- Turns the stroke of an air piston into the radial stroke of three gripper jaws, inward and outward: 12.5 mm down gives 10 mm in.
- Jaws: 120° apart, each with a T-slot inclined 39° from the axis, moving outward as it goes down. Slot 13.1 mm wide and 3.6 mm deep, behind 4 mm lips with a 6.6 mm opening. Its floor lies 21 mm from the axis at the height of this part's top.
- At full close only the top 4.5 mm is still inside the jaws.
- Head: runs in three radial channels, 17.98 mm wide and 31 mm long from the axis, with 12 mm of height left after the stroke.
- Piston: bolts on below with an M8 screw, 31 mm under the top, in a 20 mm seat. A seal for a 20 mm rod lies between. A 2 mm spring pin, 8 mm from the axis toward one jaw, stands 1.5 mm out of this part's end and keeps the piston from turning, so that its magnets stay at their switches.
- Pull 3,283 N at 8 bar, shared by three jaws.
- Greased, but coolant gets in. 400 a year.

Each arm pulls 1,094 N, so its hook carries 1,094 / sin 39° = 1,740 N on the faces behind the jaw's lips. At full close these are two strips of 2.45 × 5.75 mm, and the pressure is 62 MPa. That needs hard faces: 16MnCr5, turned at the stem, milled at arms and hooks, case-hardened and ground. Hard chrome protects the stem from coolant.

Each hook is 11.5 mm wide and 3.5 mm thick on a 5 mm web. It stands 0.8 mm clear of the slot's sides, so only the sloping faces work. The groove behind it has 0.5 mm corner radii against cracks.

The arms are 17.92 mm wide and guide the wedge on six ground pads in the channels. The head is 11 mm high, which leaves 1 mm of its room free. The stem is 20 mm long and 19.94 mm thick, with a lead-in for the seal, and an M8 thread, a recess for an O-ring and a 4.5 mm deep hole for the spring pin in its end.

The part in build123d (millimetres):

```python
"""Wedge."""

from collections import namedtuple
from math import cos, radians, sin, tan
from build123d import *

Drilling = namedtuple("Drilling", "drill depth size size_depth pitch mouth point", defaults=(0, 0, 0, 0, 140))
Seal = namedtuple("Seal", "bore cord depth width")
JAW_ANGLES = (90, 210, 330)
PORT_ANGLE = 270
PISTON_STROKE = 12.5  # 0.13 takes up the hooks' play, and the rest gives the jaws their stroke
WEDGE_ANGLE = 39  # from the centre line
STEM_D = 20
LEAD_IN = 0.4
RELIEF = (1, 0.3)  # width and depth of the run-out beside a ground face
ANODISE = 0.025  # hard anodising grows by half its thickness, and so takes this much of a bore or a slot
CHROME = 0.01  # on each face of the wedge
RUN_PLAY = 0.04
GUIDE_PLAY = RUN_PLAY + ANODISE  # jaws in their slots
PAD_PLAY = GUIDE_PLAY + 2 * CHROME  # wedge in the same slots
STEM_PLAY = RUN_PLAY + 2 * CHROME  # in the piston's seat
FLOOR_T = 5
BODY_TOP = 57
GUIDE_NECK_W = 18
CENTRE_SEAL = Seal(9, 1.5, 1.15, 12.2)
COVER_T = 1.2
COVER_Z = BODY_TOP - COVER_T
PISTON_H = 8.3
STEM_SEAT_DEPTH = 1.5
PISTON_BOLT_D = 8
CLOCK_PIN_D, CLOCK_PIN_L, CLOCK_PIN_R = 2, 6, 8
CLOCK_PIN_OUT = 1.5
PISTON_Z = FLOOR_T + PISTON_STROKE
STEM_SEAT_Z = PISTON_H - STEM_SEAT_DEPTH
WEDGE_H = 11
WEDGE_D = 59
PAD_W = GUIDE_NECK_W - PAD_PLAY  # over the two ground pads of an arm
PAD_RELIEF = (6, 13.3)  # diameter and place of the run-out between two arms
HOOK_R = 21  # of the slope, at the wedge's top
HOOK_W = 11.5
HOOK_T = 3.5
WEB_W = 5
LIP_T = 4
HOOK_GROOVE_W = LIP_T + 0.5
HOOK_ROOT_R = 0.5  # in every corner of hook and slot, against cracks
STEM_LEAD = (0.4, 0.7)  # 30 degrees, for the stem seal
STEM_TAP = Drilling(6.8, 16, PISTON_BOLT_D, 12.5, 1.25, 8.4)
CLOCK_SEAT = Drilling(CLOCK_PIN_D, CLOCK_PIN_L - CLOCK_PIN_OUT, mouth=2.5)
WEDGE_Z = COVER_Z - 0.5 - WEDGE_H
STEM_L = WEDGE_Z - PISTON_Z - STEM_SEAT_Z


def polar(r, angle, across=0):
    """The point r out along a direction, and across to its left."""
    a = radians(angle)
    return r * cos(a) - across * sin(a), r * sin(a) + across * cos(a)


def side(angle, r):
    """An upright plane that faces outward at r: its x runs across, its y is the height."""
    return Plane((*polar(r, angle), 0), x_dir=(*polar(0, angle, 1), 0), z_dir=(*polar(1, angle), 0))


def slope(x, z):
    """The wedge's plane through (x, 0, z): its x runs down the slope, its z points out of the wedge."""
    a = radians(WEDGE_ANGLE)
    return Plane((x, 0, z), x_dir=(sin(a), 0, -cos(a)), z_dir=(cos(a), 0, sin(a)))


def hook_section(face):
    """The plane square to a slope: its x runs across the hook, its y points out of the wedge."""
    return Plane(face.origin, x_dir=face.y_dir, z_dir=face.x_dir)


def turned(profile):
    """A solid of revolution about z, from (radius, z) corners."""
    with BuildPart() as solid:
        with BuildSketch(Plane.XZ) as section:
            Polygon(*profile, align=None)
        revolve(section.sketch, Axis.Z)
    return solid.part


def bored(hole):
    """The room of a Drilling that goes down from z = 0."""
    r, wide = hole.drill / 2, (hole.size or hole.drill) / 2
    mouth = [(hole.mouth / 2, 0), (wide, wide - hole.mouth / 2)] if hole.mouth else [(wide, 0)]
    step = [(wide, -hole.size_depth), (r, -hole.size_depth)] if hole.size else []
    tip = round(r / tan(radians(hole.point / 2)), 6)
    return turned([(0, 0), *mouth, *step, (r, -hole.depth), (0, -hole.depth - tip)])


def three_arms(width, length):
    """Three arms along the jaws."""
    with BuildSketch() as arms:
        with PolarLocations(0, 3, JAW_ANGLES[0]):
            Rectangle(length, width, align=(Align.MIN, Align.CENTER))
    return arms.sketch


CLOCK_POINT = polar(CLOCK_PIN_R, JAW_ANGLES[0])
UPWARD = Rot(180, 0, 0)  # turns a hole or screw to go in from below

# Three arms on z = 0, each with two guide pads and a T-head, and the stem below them
stem_r, reach, (relief_w, relief_depth), pad = (STEM_D - STEM_PLAY) / 2, WEDGE_D, RELIEF, PAD_W / 2
with BuildPart() as wedge:
    with BuildSketch():
        add(three_arms(PAD_W, WEDGE_D))
        Circle(WEDGE_D / 2, mode=Mode.INTERSECT)
        with PolarLocations(PAD_RELIEF[1], 3, PORT_ANGLE):
            Circle(PAD_RELIEF[0] / 2, mode=Mode.SUBTRACT)
    extrude(amount=WEDGE_H)
    for angle in JAW_ANGLES:
        face = Plane(Rot(0, 0, angle) * slope(HOOK_R, WEDGE_H).location)
        with BuildSketch(face):
            Rectangle(reach, 2 * PAD_W)
        extrude(amount=WEDGE_H, mode=Mode.SUBTRACT)
        with BuildSketch(hook_section(face)):
            with Locations((-(WEB_W + PAD_W) / 2, -HOOK_T), ((WEB_W + PAD_W) / 2, -HOOK_T)):
                RectangleRounded(PAD_W, HOOK_GROOVE_W, HOOK_ROOT_R, align=(Align.CENTER, Align.MAX))
            with Locations((-(HOOK_W + PAD_W) / 2, 0), ((HOOK_W + PAD_W) / 2, 0)):
                Rectangle(PAD_W, HOOK_T + 1, align=(Align.CENTER, Align.MAX))
        extrude(amount=reach / 2, both=True, mode=Mode.SUBTRACT)
        # Lead-in of the pads
        with BuildSketch(side(angle, PAD_RELIEF[1] / 2)):
            Polygon((pad - LEAD_IN, 0), (pad, 0), (pad, LEAD_IN), align=None)
            mirror(about=Plane.YZ)
        extrude(amount=reach, mode=Mode.SUBTRACT)
    add(turned([(0, -STEM_L), (stem_r - STEM_LEAD[0], -STEM_L), (stem_r, STEM_LEAD[1] - STEM_L), (stem_r, -relief_w),
                (stem_r - relief_depth, -relief_w), (stem_r - relief_depth, 0), (0, 0)]))
    for hole, point in ((Drilling(CENTRE_SEAL.width, CENTRE_SEAL.depth, point=180), (0, 0)), (STEM_TAP, (0, 0)), (CLOCK_SEAT, CLOCK_POINT)):
        with Locations(Pos(*point, -STEM_L) * UPWARD):
            add(bored(hole), mode=Mode.SUBTRACT)

result = wedge.part
```
